- Cuts plastic carton tape, 48 to 50.8 mm wide, when a hand-held dispenser is tipped and the taut tape meets it.
- Datum: midpoint between its two fixing screws; forward is toward the tape, mm.
- It lies on a flat shelf that ends 8 forward. The screws are 2.9 across, 30 apart along the edge.
- A clamping foot lies on top, from 6.5 forward.
- Side plates stand 27 to each side. Their front edges are 12.2 forward, and the cutting edge must stay behind them.
- A wall stands 16.5 behind.
- Load: 30 N, pushing it rearward. Adhesive builds up, and the place may be damp.
- 100,000 a year, fitted for the tool's life.

Tape film tears easily once it is pierced, so this is a row of points and not a knife edge. There are 22 teeth on a 2.4 mm pitch, 2 mm deep. They span 52.8 mm, which covers the widest tape with 1 mm over at each side and leaves 0.6 mm to each plate.

The tips are 11.5 mm forward of the screws, 0.7 mm behind the plates' front edges. The roots are 3 mm ahead of the clamping foot, so the teeth stand free.

Stainless 420 resists the damp and can be hardened, here to 52 HRC. The blank is stamped soft from 0.5 mm strip, with its holes, then hardened. The 15° bevel is ground after that, so that the furnace does not spoil the points.

The 3.2 mm holes clear the screws. The body runs 11 mm behind them, which gives the thin sheet a broad seat.

CAD program (CadQuery, mm):

```python
"""Blade."""

import math

import cadquery as cq

BLADE_SCREW_SPAN = 30
BLADE_HOLE = 3.2
BLADE_T, BLADE_FRONT, BLADE_BACK, TEETH, TOOTH_PITCH, TOOTH_H, BEVEL = 0.5, 11.5, 11, 22, 2.4, 2, 15


def blade_outline():
    """Teeth toward -x, the screws on x = 0."""
    half = TEETH * TOOTH_PITCH / 2
    teeth = [(-BLADE_FRONT if k % 2 else TOOTH_H - BLADE_FRONT, half - k * TOOTH_PITCH / 2) for k in range(2 * TEETH + 1)]
    return [*teeth, (BLADE_BACK, -half), (BLADE_BACK, half)]


# Plate with rounded tooth roots and back corners
blade = (
    cq.Workplane("XY")
    .polyline(blade_outline())
    .close()
    .extrude(BLADE_T)
    .edges("|Z")
    .edges(">X")
    .fillet(1)
    .edges("|Z")
    .filter(lambda e: abs(e.Center().x - (TOOTH_H - BLADE_FRONT)) < 0.01)
    .fillet(0.25)
)

# Bevel rising from the tooth tips
run = 2 * BLADE_T / math.tan(math.radians(BEVEL))
bevel = (
    cq.Workplane("XZ")
    .polyline([
        (-BLADE_FRONT - run, -2 * BLADE_T),
        (-BLADE_FRONT + run, 2 * BLADE_T),
        (-BLADE_FRONT - run, 2 * BLADE_T),
    ])
    .close()
    .extrude(TEETH * TOOTH_PITCH, both=True)
)

# Screw holes
holes = (
    cq.Workplane("XY")
    .rarray(1, BLADE_SCREW_SPAN, 1, 2)
    .circle(BLADE_HOLE / 2)
    .extrude(BLADE_T)
)

result = blade.cut(bevel).cut(holes)
```
